- Frame of a lift-out filter in a pool robot: water and dirt enter below, and the water leaves through two filter panels.
- Datum: middle of the filter's well; z 0 is the top of the intake collar on which the holder stands.
- Collar: 23 × 125 mm outside, round an 18 × 120 mm opening, centred at x 2, y −52.
- Rests under the holder's ends: tops at z 0, 38 mm long in x, about 121 mm either side of the middle in y. Guides stand about 0.3 mm beyond each end, up to z 12.
- Well above: 54.4 × 267 mm.
- Panels, one on each long side: 258 mm wide, 152 mm high, 2.2 mm thick. Each has three 14 mm hook windows per side, starting 28, 62 and 96 mm up.
- Inlet flap: seat at z 12, with three 3.5 mm screws at x −11, y −97, −52 and −7.
- Cap: closes the top and has the grip by which the filter is lifted out. The holder hangs from it by a loop at each end, 8.6 mm wide inside, catching under the holder's ledge at z 124.
- 0.5 kg of wet debris; suction of 0.05 bar outside the panels.
- Rinsed by hose; chlorinated water.
- 40,000 a year.

The holder is a tray with two upright ends; the panels make the long sides. PP resists chlorine and sheds dirt, and moulding forms all the hooks and seats at once.

The tray is 53.6 mm wide, which passes the well with 0.4 mm each side. The ends narrow from 44 to 17.5 mm, so the panels lean inward by 5° and the space outside them widens upward. Six studs on each end, 1.6 mm proud, take the panels' windows; their ramps draw each panel onto its seat. A rib inside each end stiffens it against bulging.

Under the floor a skirt 6 mm deep slips over the collar with about 0.3 mm of play, while the floor itself rests on the collar's top and on the rests under the ends. Above, a chimney raises the flap's seat 12 mm, with screw bosses beside it. A ledge 2.2 mm proud at each end hangs in the cap's loop when the filter is lifted out, and is sloped on top so that the loop snaps over.

The model, in CadQuery:

```python
"""Filter holder. Its z 0 lies 30 below the brief's datum, so the collar's top is at z 30 here. INTAKE and FILTER_X count x from the robot's middle; the piece itself is drawn about the well's middle."""

import math
import cadquery as cq

DRAFT = 0.7
PILOT = 2.7
BOSS = 7.5
INTAKE = (87, -52)
INTAKE_SIZE = (18, 120)
FILTER_X, FILTER_Y, FILTER_Z, FILTER_HALF, FILTER_LEAN, FILTER_WALL = 85, 129, (30, 184), 22, 5, 2.4
FLAP_Z = 42
FLAP_SCREW = (-13, 45)
PANEL_T = 2.2
PANEL_H = 151.7
STUDS, STUD_L, STUD_T, STUD_H = (28, 62, 96), 14, 3, 1.6  # up a panel's side, where it hooks onto the holder
LATCH_Z, LATCH_W, LATCH_REACH = 154, 8, 2.2


def tan(angle):
    return math.tan(math.radians(angle))


def pilot(at, start, depth):
    """A thread-forming screw's hole with its lead-in, down from the face at start."""
    r = PILOT / 2
    profile = [(0, start + 1), (r + 0.4, start + 1), (r + 0.4, start), (r + 0.05, start - 0.6), (r + 0.05 - depth * tan(0.55), start - depth), (0, start - depth)]
    return cq.Workplane("XZ").polyline(profile).close().revolve(360, (0, 0, 0), (0, 1, 0)).translate((*at, 0))


def intake(grow, start, end):
    """The intake's outline, moved outward by grow, extruded from start to end and narrowing by the draft."""
    return (
        cq.Workplane("XY", origin=(*slot, start))
        .sketch()
        .rect(INTAKE_SIZE[0] + 2 * grow, INTAKE_SIZE[1] + 2 * grow)
        .vertices()
        .fillet(2 + grow)
        .finalize()
        .extrude(end - start, taper=DRAFT)
    )


def filter_half(z):
    return FILTER_HALF - (z - FILTER_Z[0] - FILTER_WALL) * tan(FILTER_LEAN)


def on_lean(h, w):
    """From (up a panel, outward from its seat) to the holder's (x, z)."""
    cos, sin = math.cos(math.radians(FILTER_LEAN)), math.sin(math.radians(FILTER_LEAN))
    return FILTER_HALF - h * sin + w * cos, FILTER_Z[0] + FILTER_WALL + 0.15 + h * cos + w * sin


def filter_end(h):
    """The inner face of the holder's end, that far up a panel."""
    return FILTER_Y - 3.2 + 1.3 * h / PANEL_H


def flap_screws():
    return [(INTAKE[0] - FILTER_X + FLAP_SCREW[0], INTAKE[1] + k * FLAP_SCREW[1]) for k in (-1, 0, 1)]


(foot, top), slot = FILTER_Z, (INTAKE[0] - FILTER_X, INTAKE[1])
floor, inner = foot + FILTER_WALL, FILTER_HALF + PANEL_T + 0.2

# the trough, its sides drafted
rim = foot + 14
outer_foot, outer_rim = inner + FILTER_WALL, inner + FILTER_WALL - 14 * tan(DRAFT)
inner_rim = inner + (rim - floor) * tan(DRAFT)
trough = [
    (-outer_foot, foot), (outer_foot, foot), (outer_rim, rim), (inner_rim, rim),
    (inner, floor), (-inner, floor), (-inner_rim, rim), (-outer_rim, rim),
]
piece = cq.Workplane("XZ").polyline(trough).close().extrude(FILTER_Y, both=True)

# the upright end at +Y
wedge = (
    cq.Workplane("XZ")
    .polyline([(-FILTER_HALF, floor), (FILTER_HALF, floor), (filter_half(top), top), (-filter_half(top), top)])
    .close()
    .extrude(140, both=True)
)
wall = [(filter_end(0), floor), (FILTER_Y, floor), (FILTER_Y, top - 1), (FILTER_Y - 0.7, top), (filter_end(PANEL_H), top)]
upright = cq.Workplane("YZ").polyline(wall).close().extrude(30, both=True).intersect(wedge)

for h in STUDS:  # studs for the panels' hooks, with a ramp that draws the panel onto its seat
    corners = [on_lean(*corner) for corner in ((h, -0.1), (h + STUD_L, -0.1), (h + STUD_L, 1 - STUD_T), (h + STUD_L - 4, -STUD_T), (h, -STUD_T))]
    stud = cq.Workplane("XZ", origin=(0, FILTER_Y - 1, 0)).polyline(corners).close().extrude(-(STUD_H + 1))
    upright = upright.union(stud).union(stud.mirror("YZ"))

ledge = [(FILTER_Y - 1, LATCH_Z), (FILTER_Y + LATCH_REACH, LATCH_Z), (FILTER_Y + LATCH_REACH, LATCH_Z + 1.5), (FILTER_Y - 1, LATCH_Z + 8.5)]
upright = upright.union(cq.Workplane("YZ").polyline(ledge).close().extrude(LATCH_W / 2, both=True))

rib = [(FILTER_Y - 1, floor), (FILTER_Y - 13, floor), (FILTER_Y - 9, top - 48), (FILTER_Y - 1, top - 28)]  # keeps the end from bulging off the panels
blade = cq.Workplane("XY", origin=(0, 0, floor)).rect(3.4, 280).extrude(top - 20 - floor, taper=0.5)
upright = upright.union(cq.Workplane("YZ").polyline(rib).close().extrude(3, both=True).intersect(blade))

piece = piece.union(upright).union(upright.mirror("XZ"))

# the intake's collar, above and below the floor, and the flap's screw bosses
piece = piece.union(intake(2.2, floor - 1, FLAP_Z)).union(intake(4.9, foot + 1, foot - 6))
for at in flap_screws():
    piece = piece.union(cq.Workplane("XY", origin=(*at, floor - 1)).circle(BOSS / 2).extrude(FLAP_Z - floor + 1, taper=DRAFT))

piece = piece.cut(intake(2.75, foot - 7, foot)).cut(intake(0, foot - 1, FLAP_Z + 1))
for at in flap_screws():
    piece = piece.cut(pilot(at, FLAP_Z, 9.5))

result = piece
```
